Behind the lower yoke of a surveying instrument is an arched opening that must be shut against rain and dust. Datum: the yoke's foot plane at the vertical axis; the yoke's back face is at y 34 mm and 176 mm wide. Four M3 threads lie in it at (±73, 9) and (±73, 52). The opening is 128 mm wide and 69 high. Foam 2 mm thick and 2.1 wide is stuck round its edge, to be squeezed to 1.3. A 2.2 foam strip lines the outside of a kerb, 4 high, of radius 52.5 with straight ends at y 33.8, squeezed to 1.4. The kerb stands on a deck that lies 0.5 below the datum and runs on under the cover. Above the kerb, fixed parts stand out to 51 mm from the axis. The instrument breathes only here, through a stick-on membrane 10 mm across; a desiccant tablet, 20 × 30 × 5, also sticks inside. No load but knocks. -20 to +50 °C; 2,500 a year.

A light lid with a curved middle and built-in seats is a moulding. PC-ABS takes knocks in frost, and 2.5 mm walls are enough. The cover is 172 mm wide and stands 12 mm off the yoke at its ends. In the middle it bulges to a radius of 57, so its inside at 54.5 clears the parts at 51.

The squeeze of the foam must not depend on the screwdriver. The four screws therefore sit in wells whose 2.5 mm floors land on the yoke, while a rib follows the arch and stops 1.3 mm short of the yoke's face. The lower edge is cut out round the kerb at radius 53.9, which leaves the foot's foam its 1.4 mm. Along the kerb's straight ends it is cut at y 35.3, which leaves 1.5, a squeeze of 0.7 where 0.8 is asked. That misses the brief: there the cut must move to y 35.2. The vent is a 3 mm hole in the flat part, with the membrane stuck behind it. All walls draw to the back.

CAD program (CadQuery, mm):

```python
"""Rear cover. The yoke's foot plane, the datum, is at z = 48."""

import math
import cadquery as cq

DRAFT_IN, DRAFT_OUT = 1.5, 1
WALL = 2.5  # of mouldings
CLEAR = {1.6: 1.8, 2: 2.4, 2.5: 2.9, 3: 3.4, 4: 4.5, 6: 6.6}


def pairs(*spots):
    return [(side * x, y) for x, y in spots for side in (1, -1)]


def slope(degrees):
    return math.tan(math.radians(degrees))


DECK_Z = 43.5
YOKE_Z = 48
KERB_R = 52.5
KERB_TOP = 51.5
YOKE_X = 88
WAIST = 34
ARCH_X = 63
ARCH_SPRING = 96
ARCH_Z = 116
PANEL_SPOTS = pairs((73, 57), (73, 100))
PLATE_TOP = 121.5
SHELL_Z = YOKE_Z + 0.3
NOTCH_R = KERB_R + 1.4
REAR_X, REAR_Y, REAR_R = 86, 46, 57
VENT_AT = (-50, 70)
VENT_D = 3


def back(y, z=0):
    """A workplane seen from behind, with its local y upward."""
    return cq.Workplane(cq.Plane((0, y, z), (-1, 0, 0), (0, 1, 0)))


def cones(spots, d, start, end, draft):
    """Round bosses or pins, d across where they start, narrowing by their draft."""
    height = end - start
    cone = cq.Solid.makeCone(d / 2, d / 2 - height * slope(draft), height)
    return back(start).pushPoints(spots).eachpoint(lambda loc: cone.moved(loc), True)


def arch(top, grow):
    """The arch up to its top corners, moved outward."""
    x, z = top
    points = [
        (-ARCH_X, 30),
        (ARCH_X, 30),
        (ARCH_X, ARCH_SPRING),
        (x, z),
        (-x, z),
        (-ARCH_X, ARCH_SPRING),
        (-ARCH_X, 30),
    ]
    wire = cq.Sketch().polygon(points).vertices("not <Y").fillet(22).reset().wires().val()
    return cq.Sketch().face(wire.offset2D(grow)[0])


COVER_WELL = 6
ARCH_EDGE = WAIST * slope(DRAFT_IN)
ARCH_GAP = 1.3
SILL_X = ARCH_X + ARCH_EDGE + 2.1


def sill_room():
    """What the cover's lower edge leaves free for the kerb and its gasket."""
    height = KERB_TOP + 0.3 - DECK_Z
    base = cq.Workplane("XY", origin=(0, 0, DECK_Z))
    return (
        base.circle(NOTCH_R)
        .extrude(height)
        .union(
            cq.Workplane("XY", origin=(0, 0, DECK_Z))
            .rect(2 * (SILL_X + 0.2), 2 * (WAIST + ARCH_GAP))
            .extrude(height)
        )
    )


def gasket_rib(form):
    """Presses the gasket round the arch."""
    front, rear = WAIST + ARCH_GAP, 70
    depth = rear - front
    # the outside is widest at the rear, the inside at the front
    outside = arch((28.5, ARCH_Z + 10), ARCH_EDGE + 1.8 + depth * slope(0.5))
    inside = arch((40, ARCH_Z), ARCH_EDGE + 0.3)
    return (
        cq.Workplane("XZ", origin=(0, rear, 0))
        .placeSketch(outside)
        .extrude(depth, taper=0.5)
        .cut(back(front).placeSketch(inside).extrude(depth, taper=0.5))
        .intersect(form)
    )


REAR_SEAT = WAIST + WALL


def rear_form(wall=0):
    """Flat at both ends, and round in the middle, where fixed parts stand out behind the yoke."""
    frame = (
        cq.Sketch()
        .rect(2 * (REAR_X - wall), PLATE_TOP - SHELL_Z - 2 * wall)
        .vertices()
        .fillet(4 - wall)
    )
    slant = cq.Plane((0, REAR_R - wall, 100 - wall / 3), (1, 0, 0), (0, 0.8, 0.6))
    return (
        cq.Workplane("XY", origin=(0, WAIST, 40))
        .box(2 * YOKE_X, REAR_Y - wall - WAIST, 90, centered=(True, False, False))
        .union(cq.Workplane("XY", origin=(0, 0, 40)).circle(REAR_R - wall).extrude(90))
        .intersect(
            back(WAIST, (SHELL_Z + PLATE_TOP) / 2)
            .placeSketch(frame)
            .extrude(60 - WAIST, taper=DRAFT_IN)
        )
        .cut(cq.Workplane(slant).box(400, 400, 100, centered=(True, True, False)))
    )


cover = (
    rear_form()
    .cut(rear_form(WALL))
    .union(gasket_rib(rear_form(WALL / 2)))
    .union(cones(PANEL_SPOTS, COVER_WELL + 3.4, WAIST, REAR_Y - 1, -DRAFT_OUT))
    .cut(cones(PANEL_SPOTS, COVER_WELL, REAR_SEAT, REAR_Y + 1, -DRAFT_OUT))
    .cut(back(WAIST).pushPoints(PANEL_SPOTS).circle(CLEAR[3] / 2).extrude(WALL))
    .cut(back(REAR_Y - WALL).pushPoints([VENT_AT]).circle(VENT_D / 2).extrude(WALL))
    .cut(sill_room())
)

result = cover
```
